- Makes a glowing band round the woofer of a portable stereo, visible across a dark room.
- Datum: woofer axis, and the front face of four small LED boards (z = 0, forward); mm.
- LED boards: at the four diagonals, each with a screw hole at radius 82 and two LEDs near radius 63, less than 1.5 high.
- Woofer: its moving edge reaches radius 58. Its screw heads, at radius 70, end 1 behind the boards' front face.
- Trim ring in front: covers everything from radius 66 outward and shares the four 2.9 mm screws.
- No load but the screws' clamping. Seen from the front, so scratches and sink marks would show.
- Quantity: 100,000 a year.

The part has to spread light and look clean, so it is opal acrylic from a polished mould. Its gate is on the outer edge, which the trim covers.

The ring is a flat band 3 mm thick, from radius 59 to 73. It stays 1 mm outside the woofer's moving edge. The front shows from radius 61 to 66, right over the LEDs, and the trim hides the rest. No ribs or bosses stand behind the visible band, since they would show through.

A clear ring would not glow as a band. Light that enters a flat, clear sheet from behind goes straight out through the front, so eight bright dots would show, with about 80 mm of dark band between one 18 mm wide LED board and the next. Opal acrylic scatters the light, but can't carry it across such a gap. So the LED boards' designer is asked to run each board on as a quarter ring between radius 60 and 66, clear of the woofer's moving edge and screw heads, with 25 LEDs, 0.5 mm high, about 4 mm apart at radius 63. That is no more than the 4 mm from their tops to the ring's front, so the opal blends them; much farther apart, they would still show as dots. The band depends on these boards: with two LEDs on each, the opal ring too would show bright spots and dark gaps.

Four ears, 10 mm wide, reach out to the screws at radius 82. Under each is a round pad 1.5 mm high that rests on the LED board. The pads lift the ring over the LEDs and let one screw clamp trim, ring and board together. The 3.3 mm holes leave the 2.9 mm screws free, so the acrylic is squeezed between flat faces and not spread by a thread.

The part in CadQuery (millimetres):

```python
"""Light ring, of opal acrylic to blend the LEDs behind it."""

import cadquery as cq
from math import radians, tan

SMALL = 2.9  # tapping screws
CLEAR = {SMALL: 3.3}
RING_R = 82


def ring_ears(z0, z1, inner):
    return (
        cq.Workplane("XY", origin=(0, 0, z0))
        .polarArray((inner + RING_R) / 2, 45, 360, 4)
        .slot2D(RING_R - inner + 10, 10)
        .extrude(z1 - z0)
    )


holes = cq.Workplane("XY").polarArray(RING_R, 45, 360, 4)
peg = cq.Solid.makeCone(7 / 2 - 1.5 * tan(radians(2)), 7 / 2, 1.5)

ring = (
    cq.Workplane("XZ")
    .polyline([(59, 1.5), (73, 1.5), (72.9, 4.5), (61, 4.5)])
    .close()
    .revolve(360, (0, 0, 0), (0, 1, 0))
    .union(ring_ears(1.5, 4.5, 72))
    .union(holes.eachpoint(lambda loc: peg.moved(loc)))
    .cut(holes.circle(CLEAR[SMALL] / 2).extrude(5))
)

result = ring
```
